The drone lands on two skids, and this is one of them. Take its middle as datum.

Two leg fittings clamp round it, centred 139 mm either side; each is 44 mm long with a 20 mm bore. A rubber foot pushes onto each end. Its bore is 19.2 mm and 89 mm deep, and it should grip over that whole depth without touching the fitting. Only the feet touch the ground.

Worst case is a full craft coming down on one corner: take 500 N upward at the very end. It lives in wet stubble and fertiliser. With two to a craft we need 400 a year, and the overall length should stay under 570 mm with the feet on.

The fittings want a 20 mm outside, so a plain round tube is enough, and it needs no holes because they clamp it.

Length follows from what has to fit on it. Each fitting ends 161 mm from the middle; 2 mm of gap and 89 mm of rubber foot bring the end to 252 mm. The tube is therefore 504 mm long.

The overhang beyond a fitting is 91 mm, so 500 N bends it with 45.5 N m. With a 1.2 mm wall the section modulus is 314 mm³, which gives 145 MPa. 7075-T6 carries that with a wide margin for the shock of a real landing.

The feet stretch by 0.8 mm over the tube and hold by that grip. It is sawn from stock and painted against fertiliser.

The part in build123d (millimetres):

```python
"""Skid. Its axis is z, from one end at z = 0; the middle, the brief's datum, is at z = 252."""

import math
from build123d import *

LEG_D, LEG_WALL = 20, 1.2
SKID_L = 504


def outline(points, plane=Plane.XY):
    """A face through corners (u, v) or (u, v, radius)."""
    if sum(a[0] * b[1] - a[1] * b[0] for a, b in zip(points, points[1:] + points[:1])) < 0:
        points = points[::-1]
    corners = []
    for before, here, after in zip(points[-1:] + points[:-1], points, points[1:] + points[:1]):
        p = Vector(here[:2])
        a, b = (Vector(before[:2]) - p).normalized(), (Vector(after[:2]) - p).normalized()
        radius, half = here[2] if len(here) > 2 else 0, math.radians(a.get_angle(b)) / 2
        reach = radius / math.tan(half)
        corners.append((p + a * reach, p + (a + b).normalized() * (radius / math.sin(half) - radius), p + b * reach) if radius else (p,))
    edges = []
    for corner, following in zip(corners, corners[1:] + corners[:1]):
        if len(corner) == 3:
            edges.append(Edge.make_three_point_arc(*corner))
        if (following[0] - corner[-1]).length > 1e-6:
            edges.append(Edge.make_line(corner[-1], following[0]))
    return plane * Face(Wire(edges))


def turned(profile, mode=Mode.ADD):
    """Revolves (radius, z) corners about z."""
    revolve(outline(profile, Plane.XZ), Axis.Z, mode=mode)


d = LEG_D
wall = LEG_WALL
length = SKID_L

with BuildPart() as piece:
    turned([(d / 2 - wall, 0), (d / 2, 0), (d / 2, length), (d / 2 - wall, length)])

result = piece.part
```
